- Closes the wiring room in a welding robot's elbow and brings one hose in.
- Datum: the housing's flat face; x along the forearm from the elbow axis, y up from the forearm's roll axis.
- The face spans x 140 to 298 and y -88 to 79, with front corners of R43. A lobe of R12.5 round (171, -90) carries it on under the hose.
- M4 threads at (151, 24), (192, 70), (235, 70), (289, 16), (289, -25), (235, -80), (151, -24).
- Inside, a plug block covers x 247 to 265, y -58 to 53 and stands 40 high; plugs reach back to x 223.
- A Ø28.5 hose arrives from the lower rear at 44° to x, passing (145, -96), with its centre about 20 above the face. It must be sealed, and must stay in place when the cover comes off.
- Welding spatter, dust, IP54.
- Yearly need: 300.

Spatter rules out a plastic hood, and a dome that runs into a slanted hose inlet is awkward in sheet. At 300 a year I sand cast it in A356 and leave it as cast, since it carries almost nothing.

The dome is 63 mm high with a wall of 4 to 5 mm. It clears the 40 mm plug block, and the block's top front corner, at (265, 53), by over 2.5 mm. With its shoulder 2 mm further in it would clear that corner by little over 1 mm, and a sand casting can be out by more than that. Its outline is 156 × 168 with R44 corners. The joint face is milled flat for a gasket.

For the hose I add an arched spout, about 50 wide and 46 high, open toward the housing. So the cover lifts straight off and leaves the hose lying there. About 5 mm at each side of the hose is left for a slit rubber seal.

The seven screws go through solid bosses, 12 mm long under the heads. Each head sits in a notch that opens outward through the dome, so a straight driver reaches it and the screws stay short. Inside the dome the bosses stand up to 40 mm high, and straight sides would tear the sand. So they have 1° of draft, which makes them 0.7 mm larger in radius at the roof.

The model, in CadQuery:

```python
"""Elbow side cover. z = 0 is its joint face, which the squeezed gasket holds 0.8 off the housing's face."""

import math
import cadquery as cq

CLEAR = {3: 3.4, 4: 4.5, 5: 5.5, 6: 6.6, 8: 9, 10: 11, 12: 13.5, 14: 15.5}
HEAD = {3: 5.5, 4: 7, 5: 8.5, 6: 10, 8: 13, 10: 16, 12: 18, 14: 21}  # ISO 4762
DRAFT = 1  # on the notches, the bosses and the spout's mouth


def polar(r, angle, centre=(0, 0)):
    return centre[0] + r * math.cos(math.radians(angle)), centre[1] + r * math.sin(math.radians(angle))


def box_corners(x0, x1, y0, y1, r):
    """The circles (x, y, radius) of a box's rounded corners, anticlockwise."""
    return [(x0 + r, y0 + r, r), (x1 - r, y0 + r, r), (x1 - r, y1 - r, r), (x0 + r, y1 - r, r)]


SIDE_COVER_SCREWS = [(151, 24), (192, 70), (235, 70), (289, 16), (289, -25), (235, -80), (151, -24)]
COVER_WALL = 4.5
COVER_STOCK = 2
COVER_BOSS = 10.5  # radius at the joint face; it grows by the draft toward the roof
NOTCH_R = 6.3
SIDE_COVER = box_corners(142, 298, -89, 79, 44)
SIDE_CROWN = [(0, 0), (10, 0.5), (20, 3), (32, 9), (44, 18), (54, 28), (60, 37), (63, 47)]  # its shoulder clears the plug block's front corner by over 2.5
SPOUT_MOUTH, SPOUT_ANGLE, SPOUT_LENGTH, SPOUT_WIDTH, SPOUT_HEIGHT, SPOUT_WALL = (145, -96), 44, 100, 50, 46, 5
SPOUT_FLARE = [(4, -1), (22, 1), (40, 5), (58, 11)]  # where it blends into the dome: along it, and so much wider and higher
SIDE_GRIP, SIDE_NOTCHES = 12, [180, 90, 90, 0, 0, 270, 180]


def outline(rounds, on, inset=0.0, least=3):
    """A wire round circles (x, y, radius), anticlockwise, set in by inset; no corner gets tighter than least."""
    normals = [math.degrees(math.atan2(b[1] - a[1], b[0] - a[0]) - math.acos((a[2] - b[2]) / math.dist(a[:2], b[:2])))
               for a, b in zip(rounds, rounds[1:] + rounds[:1])]
    for k, (x, y, r) in enumerate(rounds):
        start = normals[k - 1]
        turn = (normals[k] - start) % 360
        size = max(r - inset, min(least, r))
        centre = polar((r - inset - size) / math.cos(math.radians(turn / 2)), start + turn / 2, (x, y))
        begin, middle, end = (polar(size, start + turn * f, centre) for f in (0, 0.5, 1))
        on = on.lineTo(*begin) if k else on.moveTo(*begin)
        on = on.threePointArc(middle, end)
    return on.close()


def drafted(rounds, start, end, inset=0.0):
    """A prism along z that narrows by the draft from start to end."""
    solid = outline(rounds, cq.Workplane("XY"), inset).extrude(abs(end - start), taper=DRAFT)
    return (solid if end > start else solid.mirror("XY")).translate((0, 0, start))


def crowned(rounds, crown, wall=0.0):
    """A cover's dome, from its stock below z = 0 to its top; with wall, the room inside."""
    top = crown[-1][0]
    rows = [(z * (top - wall) / top, inset + wall * (1 - 0.5 * z / top)) for z, inset in crown]
    rows[0] = (-COVER_STOCK - bool(wall), rows[0][1] - 0.3)
    sections = [outline(rounds, cq.Workplane("XY", origin=(0, 0, z)), inset).val() for z, inset in rows]
    return cq.Workplane(obj=cq.Solid.makeLoft(sections))


def cover_shell(rounds, crown, screws, angles, grip):
    """A dome with a notch for each screw's head, open toward its angle, and the room under it less the screws' bosses."""
    top = crown[-1][0]
    dome = crowned(rounds, crown)
    room = crowned(rounds, crown, COVER_WALL)
    for spot, angle in zip(screws, angles):
        notch = [(*spot, NOTCH_R), (*polar(19, angle, spot), NOTCH_R)]
        dome = dome.cut(drafted(notch, top + 1, grip + COVER_STOCK))
        boss = [(*spot, COVER_BOSS), (*polar(14, angle, spot), COVER_BOSS + 2)]
        room = room.cut(drafted(boss, top, -COVER_STOCK - 2, inset=-top * math.tan(math.radians(DRAFT))))
    return dome, room


def spout_section(wall, x):
    return outline([(0, SPOUT_HEIGHT - SPOUT_WIDTH / 2 + 1, SPOUT_WIDTH / 2 - 1 - wall), (0, -40, SPOUT_WIDTH / 2 + 1 - wall)],
                   cq.Workplane("YZ", origin=(x, 0, 0)))


def on_spout(piece):
    """Moves a piece that lies along x to the spout's place."""
    return piece.rotate((0, 0, 0), (0, 0, 1), SPOUT_ANGLE).translate((*SPOUT_MOUTH, 0))


def arch(wall, start, end):
    mouth = drafted(box_corners(start, 200, -60, 60, 5), -COVER_STOCK - bool(wall), 60)
    return on_spout(spout_section(wall, start - 1).extrude(end - start).intersect(mouth))


dome, room = cover_shell(SIDE_COVER, SIDE_CROWN, SIDE_COVER_SCREWS, SIDE_NOTCHES, SIDE_GRIP)

flare = cq.Workplane(obj=cq.Solid.makeLoft([spout_section(-more, x).val() for x, more in SPOUT_FLARE])).intersect(
    cq.Workplane("XY", origin=(0, 0, -COVER_STOCK)).box(100, 120, 70 + COVER_STOCK, centered=(False, True, False)))

skin = dome.union(arch(0, 0, SPOUT_LENGTH)).union(on_spout(flare))
room = room.union(arch(SPOUT_WALL, -12, SPOUT_LENGTH))

# joint face
joint = cq.Workplane("XY", origin=(212, -18, -COVER_STOCK - 2)).box(330, 250, COVER_STOCK + 2, centered=(True, True, False))
cover = skin.cut(room).cut(joint)

# screw holes and their seats
result = (
    cover.copyWorkplane(cq.Workplane("XY", origin=(0, 0, SIDE_GRIP + COVER_STOCK)))
    .pushPoints(SIDE_COVER_SCREWS)
    .cboreHole(CLEAR[4], HEAD[4] + 1.5, COVER_STOCK)
)
```
